The seat closes the top of an air valve's chamber, gives a 9.6 x 0.5 mm rubber disc something to seal against from below, and carries a 13 x 0.2 mm filter with a polypropylene backing on top. All heights are from the ledge it lands on in the glass-filled PP housing. The socket is 13.2 mm wide up to 1.2 mm, then flares to a 13.7 mm pilot bore from 1.4 to 1.8 mm; the chamber below is 11 mm wide. A post with its tip at 0.8 mm must dish the disc by 0.3 mm. From 1.8 mm up, a lid with a 14.8 mm hollow covers everything, its underside at 4 mm or more. Air passes at 300 ml/min, and vapour pushes back with 5 kPa. The joint must be tight for good; 20,000 a year.

Housing and filter backing are both polypropylene, so a PP seat can be welded to one and heat-sealed to the other. It is moulded in a two-plate tool.

The plug is 13.6 mm wide. The pilot bore centres it with 0.05 mm a side, then it melts 0.2 mm a side on its way down to the ledge. A step round its foot leaves a closed trap of 0.6 x 0.4 mm: 9.5 mm³ of room for 7.4 mm³ of melt.

The seat ring is 8 mm across with a 0.3 mm land, at 1.0 mm. The disc's flat underside would lie at 0.5 mm, so the post at 0.8 mm dishes it by the 0.3 mm asked. Six ribs on a 10.2 mm circle centre the disc, and air passes between them.

A 0.8 mm plate with a 2.5 mm inlet backs the disc against vapour pressure. Above it, a shallow hollow spreads the air under the filter, and six ribs hold the filter up. The rim leaves a 1 mm band to seal it on.

CAD program (CadQuery, mm):

```python
"""Valve seat."""

import cadquery as cq

ROOT_R = 0.4
WELD_BITE = 0.2
TRAP_W, TRAP_H = 0.6, 0.4  # a closed room for the melt
PLATE_D = 13.6
RIB_W, CHAMBER_D = 0.9, 11
SKIRT_H, PLATE_H, INLET_D = 1.6, 0.8, 2.5
PLENUM_H, RIBS, RIB_START_R = 0.4, 6, 2  # ribs back the filter
SEAT_D, SEAT_LAND, SEAT_FLANK, SEAT_Z = 8, 0.3, 0.4, 1  # the ring that the membrane seals on
CAGE_D = 10.2  # ribs centre the membrane, and the air passes between them
SEAT_H = SKIRT_H + PLATE_H + PLENUM_H


def weld_plug(d, top):
    """Corners of a plug: the foot that lands on the ledge, the melt trap and the wall that is welded."""
    foot = d / 2 - WELD_BITE - TRAP_W
    return (foot, 0), (foot, TRAP_H), (d / 2, TRAP_H), (d / 2, top)


inner, outer = (SEAT_D - SEAT_LAND) / 2, (SEAT_D + SEAT_LAND) / 2

# Plate in a welded skirt, with the seat ring below and a plenum above
seat = (
    cq.Workplane("XZ")
    .polyline([
        (INLET_D / 2, SKIRT_H),
        (inner - SEAT_FLANK, SKIRT_H),
        (inner, SEAT_Z),
        (outer, SEAT_Z),
        (outer + SEAT_FLANK, SKIRT_H),
        (CHAMBER_D / 2, SKIRT_H),
        (CHAMBER_D / 2, 0),
        *weld_plug(PLATE_D, SEAT_H),
        (CHAMBER_D / 2, SEAT_H),
        (CHAMBER_D / 2 - PLENUM_H, SEAT_H - PLENUM_H),
        (INLET_D / 2, SEAT_H - PLENUM_H),
    ])
    .close()
    .revolve(360, (0, 0, 0), (0, 1, 0))
)

# Ribs round the membrane and under the filter
for start_r, z, height in ((CAGE_D / 2, 0, SKIRT_H), (RIB_START_R, SEAT_H - PLENUM_H, PLENUM_H)):
    ribs = (
        cq.Workplane("XY", origin=(0, 0, z))
        .polarArray(start_r, 0, 360, RIBS)
        .rect(CHAMBER_D / 2 + ROOT_R - start_r, RIB_W, centered=(False, True))
        .extrude(height)
    )
    seat = seat.union(ribs)

result = seat
```
